- Drives two crank gears in the side frame of a walking toy, in step with an identical gear in the opposite frame.
- Datum: shaft axis, frame's middle plane.
- Crank gears: 20 teeth, module 1, 20°, 5 mm wide, at 18 mm on both sides along X, each with a tooth on X.
- Shaft: 3 mm steel hexagon. It is located in the gearbox and must not be pushed or pulled by this gear. A child slides the frame onto it.
- Frame plates: inner faces 2.8 mm from the middle plane, outer faces 5.5 mm, with 5.8 mm holes on the axis.
- 115 rpm, greased; 69 mN m if one frame takes the whole stall torque.
- 200,000 a year.

At 18 mm from a 20-tooth gear, module 1 leaves 16 teeth. A tooth gap lies on X at both sides, so both crank gears mesh in the same position.

The bore is a plain hexagon, 3.15 mm across flats, and slides on the shaft. The gear is 5 mm wide in a 5.6 mm gap and floats there. Pressed onto the shaft, it could be left jammed against a plate. The price is about 5° of lash each way, which the walking load takes up.

Hubs of 5.6 mm run in both plates. The bore is straight over its middle 5.6 mm and widens slightly toward both ends. Full stall torque puts 69 / 8 = 8.6 N on the teeth, about 11 MPa at the root, so moulded ABS is enough. The body is hollowed to a 1.8 mm web with four ribs, which avoids thick sections that would sink.

The part in build123d (millimetres):

```python
"""Centre gear. A tooth gap lies on X. Its hexagonal bore slides on the cross shaft, so that it floats between the frame's plates and presses on neither."""

import math
from build123d import *

DRAFT = 1                   # degrees, on the hubs; the bore's ends take 0.6 of it, teeth and hollows none
SEAT_L = 2.8                # the bore is straight for this length each way from the middle plane, and drafted beyond it
SLIDE_PLAY = 0.15           # where a moulding turns or slides on drawn or ground steel
END_PLAY = 0.2              # between layers that slide on each other
LEAD_IN = 0.3
SIDE_MODULE = 1
CENTRE_TEETH = 16
SIDE_WIDTH = 5
CENTRE_HUB_D = 5.6
GEAR_WEB = 1.8
GEAR_RIM = 1.3
HEX_PLAY = SLIDE_PLAY       # across the flats of a centre gear's bore
BACKLASH = 0.12             # modules, off each tooth
PLATE_OUT = 5.5
HUB_END = PLATE_OUT + END_PLAY
SHAFT_AF = 3
ON_BASE = (Align.CENTER, Align.CENTER, Align.MIN)


def polar(point, radius, angle):
    return point[0] + radius * math.cos(math.radians(angle)), point[1] + radius * math.sin(math.radians(angle))


def gear_outline(module, teeth, shift=0, tip_r=None, root_r=None):
    """Involute teeth of 20 degrees, the first on +X."""
    pressure, pitch_r = math.radians(20), module * teeth / 2
    base_r, root_r = pitch_r * math.cos(pressure), root_r or pitch_r - module * (1.25 - shift)
    tip_r, foot_r = tip_r or pitch_r + module, max(base_r, root_r + 0.1)
    thickness = module * (math.pi / 2 + 2 * shift * math.tan(pressure) - BACKLASH)

    def flank(radius):
        roll = math.acos(min(base_r / radius, 1))
        return math.degrees(thickness / (2 * pitch_r) + math.tan(pressure) - pressure - math.tan(roll) + roll)

    with BuildSketch() as outline:
        with BuildLine():
            for middle in (k * 360 / teeth for k in range(teeth)):
                for side in (-1, 1):
                    points = [polar((0, 0), r, middle + side * flank(r)) for r in (root_r, foot_r, (foot_r + tip_r) / 2, tip_r)]
                    Line(points[:2])
                    ThreePointArc(points[1:])
                Line(polar((0, 0), tip_r, middle - flank(tip_r)), polar((0, 0), tip_r, middle + flank(tip_r)))
                Line(polar((0, 0), root_r, middle + flank(root_r)), polar((0, 0), root_r, middle + 360 / teeth - flank(root_r)))
        make_face()
    return outline.sketch


def hexagon(across_flats):
    with BuildSketch() as sketch:
        RegularPolygon(across_flats / 2, 6, major_radius=False)
    return sketch.sketch


def layer(sketch, start, end, taper=0, mode=Mode.ADD):
    """Extrudes a sketch from one level to another; with a taper it narrows on the way."""
    way = (0, 0, math.copysign(1, end - start))
    with BuildPart() as slab:
        extrude(Pos(0, 0, start) * sketch, amount=abs(end - start), dir=way)
        if taper:
            draft(slab.faces() - slab.faces().filter_by(Plane.XY), Plane((0, 0, start), z_dir=way), taper)
    add(slab.part, mode=mode)


def post(places, diameter, start, end, taper=0, mode=Mode.ADD):
    """Round bosses or holes; with a taper they narrow from start to end."""
    height = abs(end - start)
    with Locations(*[Location((*place, start), (0 if end > start else 180, 0, 0)) for place in places]):
        if taper:
            Cone(diameter / 2, diameter / 2 - height * math.tan(math.radians(taper)), height, align=ON_BASE, mode=mode)
        else:
            Cylinder(diameter / 2, height, align=ON_BASE, mode=mode)


def mouth(places, diameter, level, way):
    """Lead-in of a hole that opens toward way (+1 or -1) at that level."""
    post(places, diameter + 2 * LEAD_IN, level, level - way * LEAD_IN, 45, Mode.SUBTRACT)


def peg(places, diameter, start, end, straight=SEAT_L, taper=2.5):
    """A peg that is straight at its root, then tapers, and ends in a lead-in."""
    way, length = math.copysign(1, end - start), abs(end - start) - LEAD_IN
    straight = min(straight, length)
    if straight:
        post(places, diameter, start, start + way * straight)
    if length > straight + 0.01:
        post(places, diameter, start + way * straight, start + way * length, taper)
    post(places, diameter - 2 * (length - straight) * math.tan(math.radians(taper)), start + way * length, end, 45)


def journal(places, diameter, start, end):
    peg(places, diameter, start, end, 0, DRAFT)


with BuildPart() as gear:
    extrude(Rot(0, 0, 180 / CENTRE_TEETH) * gear_outline(SIDE_MODULE, CENTRE_TEETH), amount=SIDE_WIDTH / 2, both=True)
    with BuildSketch(mode=Mode.PRIVATE) as hollows:
        Circle(SIDE_MODULE * (CENTRE_TEETH / 2 - 1.25) - GEAR_RIM)
        Circle(CENTRE_HUB_D / 2 + LEAD_IN, mode=Mode.SUBTRACT)
        for angle in (0, 90):
            Rectangle(SIDE_MODULE * CENTRE_TEETH, GEAR_RIM, rotation=angle, mode=Mode.SUBTRACT)
    for side in (1, -1):
        layer(hollows.sketch, side * SIDE_WIDTH / 2, side * GEAR_WEB / 2, mode=Mode.SUBTRACT)
        journal([(0, 0)], CENTRE_HUB_D, side * SIDE_WIDTH / 2, side * HUB_END)
        layer(hexagon(SHAFT_AF + HEX_PLAY), 0, side * SEAT_L, mode=Mode.SUBTRACT)
        layer(hexagon(SHAFT_AF + HEX_PLAY), side * SEAT_L, side * HUB_END, -DRAFT * 0.6, Mode.SUBTRACT)
        mouth([(0, 0)], SHAFT_AF, side * HUB_END, side)

result = gear.part
```
